Our alternator has a small exciter on its shaft. You design its stationary iron, with eight poles.

- **Armature:** 220 mm in diameter and 50 mm long, turning inside at 1,800 rpm. Leave 1 mm all round.
- **Coils:** one on each pole, 200 turns at 3.7 A. Each coil side is 13 mm wide and lies between 119 and 140 mm from the shaft's axis.
- **Front:** four pillars centre the iron in a 344.1 mm register. M8 bolts pass through it on a 316 mm circle, at 45° to the horizontal.
- **Rear:** four spacers sit on the same bolts. Their spigots, 10.9 mm in diameter and 3 mm long, centre a second stator on yours.

That second stator is only 16 mm long and works at 120 Hz. I want it to use the same cross-section as yours. Cooling air flows past both. We make 400 alternators a year.

The field itself is direct current, but the second stator sees 120 Hz and needs thin sheet. One lamination of 0.5 mm electrical steel serves both: 100 for this core and 32 for the other, or 52,800 a year, which justifies a die. The laminations interlock as they are stamped, and the core is painted except on its fits.

The bore is 222 mm, for the 1 mm gap. Each pole is 36 mm wide, with a shoe of 64 mm. The coil measures 36 + 2 × 13 = 62 mm across, so the shoe keeps it from slipping inward.

The ring behind the poles runs from 290 to 344 mm diameter, and its outside fits the pillars' register. The four 11 mm holes pass the M8 bolts and seat the spacers' spigots. They lie midway between poles, where the ring carries half a pole's flux. Beside each hole 16 mm of iron remains, close to half the pole's width.

The part in build123d (millimetres):

```python
"""Exciter field core. The second stator, the pilot exciter's, is stacked from the same lamination.

x runs rearward along the shaft's axis, from the face of the engine's flywheel housing."""

import math
from build123d import *

X, Y, Z = Vector(1, 0, 0), Vector(0, 1, 0), Vector(0, 0, 1)
CUT = Mode.SUBTRACT


def ring(radius, angles):
    """Places (y, z) on a circle about a shaft; 0 degrees is the far side, 90 the top."""
    return [(radius * math.cos(math.radians(a)), radius * math.sin(math.radians(a))) for a in angles]


def evenly(count, start=0):
    return [start + 360 * k / count for k in range(count)]


EXCITER_X = (1075, 1125)
EXCITER_R = 110
EXCITER_POLES = 8
EXCITER_YOKE = (145, 172)
EXCITER_BOLTS = ring(158, evenly(4, 45))
PMG_SPIGOT_D = 11
AXES = {"X": X, "Y": Y, "Z": Z}


def spot(axis, u, v, along):
    """A point from its place along an axis and the two other coordinates, in the order x, y, z."""
    return Vector(*{"X": (along, u, v), "Y": (u, along, v), "Z": (u, v, along)}[axis])


def bent_line(points, radii, closed=False):
    """Straights through the points, with an arc of the given radius in each corner."""
    points, corners, edges = [Vector(p) for p in points], [], []
    for k, (p, r) in enumerate(zip(points, radii)):
        if r and (closed or 0 < k < len(points) - 1):
            a, b = (points[k - 1] - p).normalized(), (points[(k + 1) % len(points)] - p).normalized()
            half = math.acos(a.dot(b)) / 2
            corners.append((p + a * (r / math.tan(half)), p + (a + b).normalized() * (r / math.sin(half) - r), p + b * (r / math.tan(half))))
        else:
            corners.append((p,))
    for corner, following in zip(corners, corners[1:] + [corners[0] if closed else None]):
        if len(corner) == 3:
            edges.append(Edge.make_three_point_arc(*corner))
        if following and (following[0] - corner[-1]).length > 1e-6:
            edges.append(Edge.make_line(corner[-1], following[0]))
    return Wire(edges)


def sketch(axis, outline, along):
    """A face square to the axis; each corner is (u, v) or (u, v, radius)."""
    return Face(bent_line([spot(axis, *c[:2], along) for c in outline], [c[2] if len(c) > 2 else 0 for c in outline], True))


def oblong(u0, u1, v0, v1, r=0):
    return [(u0, v0, r), (u1, v0, r), (u1, v1, r), (u0, v1, r)]


def swung(outline, angle):
    c, s = math.cos(math.radians(angle)), math.sin(math.radians(angle))
    return [(u * c - v * s, u * s + v * c, *r) for u, v, *r in outline]


def prisms(axis, outlines, start, end, mode=Mode.ADD):
    extrude([sketch(axis, o, min(start, end)) for o in outlines], abs(end - start), AXES[axis], mode=mode)


def rounds(axis, places, d, start, end, mode=Mode.ADD):
    """Round bosses of diameter d along an axis."""
    faces = [Face(Wire.make_circle(d / 2, Plane(spot(axis, *p, min(start, end)), z_dir=AXES[axis]))) for p in places]
    extrude(faces, abs(end - start), AXES[axis], mode=mode)


def holes(axis, places, d, start, end):
    rounds(axis, places, d, start, end, CUT)


CENTRE = [(0, 0)]


def turned(profile, at=(0, 0, 0), way=X, mode=Mode.ADD):
    """A body of revolution; each corner is (along, radius) or (along, radius, fillet)."""
    plane = Plane(at, z_dir=way)
    corners = [plane.from_local_coords((c[1], 0, c[0])) for c in profile]
    revolve(Face(bent_line(corners, [c[2] if len(c) > 2 else 0 for c in profile], True)), Axis(at, way), mode=mode)


EXCITER_POLE_ANGLES = evenly(EXCITER_POLES, 180 / EXCITER_POLES)
xs = EXCITER_X

pole = [(-32, 100), (32, 100), (32, 118), (18, 118), (18, 150), (-18, 150), (-18, 118), (-32, 118)]
with BuildPart() as stack:
    turned(oblong(*xs, *EXCITER_YOKE))
    prisms("X", [swung(pole, a) for a in EXCITER_POLE_ANGLES], *xs)
    holes("X", CENTRE, 2 * EXCITER_R + 2, *xs)
    holes("X", EXCITER_BOLTS, PMG_SPIGOT_D, *xs)

result = stack.part
```
